Design the last intermediate gear in a robot vacuum's wheel drive. It turns on a fixed 2 mm steel pin at about 250 rpm, both ways, in a greased, closed case.

Heights are from the case's boss face under the gear:
- Driven by a pinion of 12 teeth, module 0.5, profile shift +0.3, on a centre 11.5 mm away, from -0.2 to 2.5.
- The wheel in one piece with that pinion has a tip radius of 8.85 and lies from -2.3 to -0.2.
- Drives a gear of 33 teeth, module 0.6, profile shift -0.3, on a centre 13.5 mm away, from 2.7 to 6.4.
- That gear's shaft runs in a boss 8.4 in diameter, which ends at 2.5.
- The cover's boss face is at 6.8.

The driven gear delivers 0.1 N m in normal use and 0.3 N m if the wheel jams. All teeth have a pressure angle of 20°. Each robot has two, so 100,000 a year.

Two centre distances and two mating gears settle the teeth. The wheel has 2 × 11.5 / 0.5 - 12 = 34 teeth with a shift of -0.3; the pinion has 2 × 13.5 / 0.6 - 33 = 12 with +0.3, which also avoids undercut.

The pinion is the critical place. A jam puts 0.3 / 0.0099 = 30 N on its teeth. Over 3.7 mm of contact, with a form factor of about 0.3, that is 30 / (3.7 × 0.6 × 0.3) = 45 MPa for a moment, and 15 MPa in normal use. Acetal bears this and runs well on a steel pin.

The wheel is 2.1 wide, which keeps it under the driven gear. Its tip radius of 8.85 passes the shaft's boss with 0.4 to spare. The whole gear is 6.4 long in a room of 6.8. The bore is 2.1. Wheel and pinion are moulded as one piece, through three gates in the wheel's lower face, away from the teeth; evenly spaced, they help to keep the gear round. The gears below and above pass as near as 0.2 to the wheel's faces, so a gate's vestige could rub if it stood on a plain face. Each gate therefore lies in a dimple 2 across and 0.3 deep, 6 from the axis, and its vestige must stay within that depth.

The model, in build123d:

```python
"""Third gear."""

import functools
import math
from build123d import *

draft_angle = 0.55
fine, coarse, shift = 0.5, 0.6, 0.3  # gear modules and profile shift
pinion_teeth = 12
cluster_teeth = 34
gear_w = 2.1
gear_bore = 2.1
LOW = (Align.CENTER, Align.CENTER, Align.MIN)


def polar(r, angle, at=(0, 0)):
    return (at[0] + r * math.cos(math.radians(angle)), at[1] + r * math.sin(math.radians(angle)))


def posts(places, d, z0, z1, mode=Mode.ADD, lean=draft_angle):
    """Round bosses, d across at z0 and narrowing toward z1."""
    tip = d - 2 * abs(z1 - z0) * math.tan(math.radians(lean))
    with Locations(*[(x, y, min(z0, z1)) for x, y in places]):
        if lean and abs(z1 - z0) > 2.5:
            Cone(*((d / 2, tip / 2) if z1 > z0 else (tip / 2, d / 2)), abs(z1 - z0), align=LOW, mode=mode)
        else:
            Cylinder(d / 2, abs(z1 - z0), align=LOW, mode=mode)


def holes(places, d, z0, z1, lean=0):
    posts(places, d, z0, z1, Mode.SUBTRACT, lean)


def teeth(module, count, moved, first=0.0, backlash=0.1):
    """Involute spur teeth of 20 degrees; the first tooth points along the angle first."""
    pitch, pressure = module * count / 2, math.radians(20)
    base, root, tip = pitch * math.cos(pressure), pitch + module * (moved - 1.25), pitch + module * (moved + 1)
    involute = lambda a: math.tan(a) - a
    thick = module * (math.pi / 2 + 2 * moved * math.tan(pressure)) - backlash / 2
    half = lambda r: math.degrees(thick / 2 / pitch + involute(pressure) - involute(math.acos(min(base / r, 1))))
    foot = max(base, root)
    flank, edges = (foot, (foot + tip) / 2, tip), []
    for k in range(count):
        mid, after = first + 360 * k / count, first + 360 * (k + 1) / count
        rise, fall = [polar(r, mid - half(r)) for r in flank], [polar(r, mid + half(r)) for r in reversed(flank)]
        gap = [fall[-1], polar(root, mid + half(foot)), polar(root, after - half(foot)), polar(foot, after - half(foot))]
        gap = gap if foot > root else gap[1:3]
        edges += [Edge.make_three_point_arc(*rise), Edge.make_line(rise[-1], fall[0]), Edge.make_three_point_arc(*fall)]
        edges += [Edge.make_line(a, b) for a, b in zip(gap, gap[1:])]
    return Face(Wire(edges))


def cluster(wheel_teeth, module, small_teeth, small_z0, small_z1):
    """A wheel and its pinion, running on a 2 mm pin."""
    with BuildPart() as p:
        extrude(teeth(fine, wheel_teeth, -shift, 180 / wheel_teeth), gear_w, dir=(0, 0, 1))
        extrude(Pos(0, 0, small_z0) * teeth(module, small_teeth, shift), small_z1 - small_z0, dir=(0, 0, 1))
        holes([(0, 0)], gear_bore, min(small_z0, 0), max(small_z1, gear_w))
    return p.part


@functools.cache
def make_third_gear():
    with BuildPart() as p:
        add(cluster(cluster_teeth, coarse, pinion_teeth, gear_w, 6.4))
        holes([polar(6, a) for a in (0, 120, 240)], 2, 0, 0.3)  # room for the vestiges of the gates
    return p.part


result = make_third_gear()
```
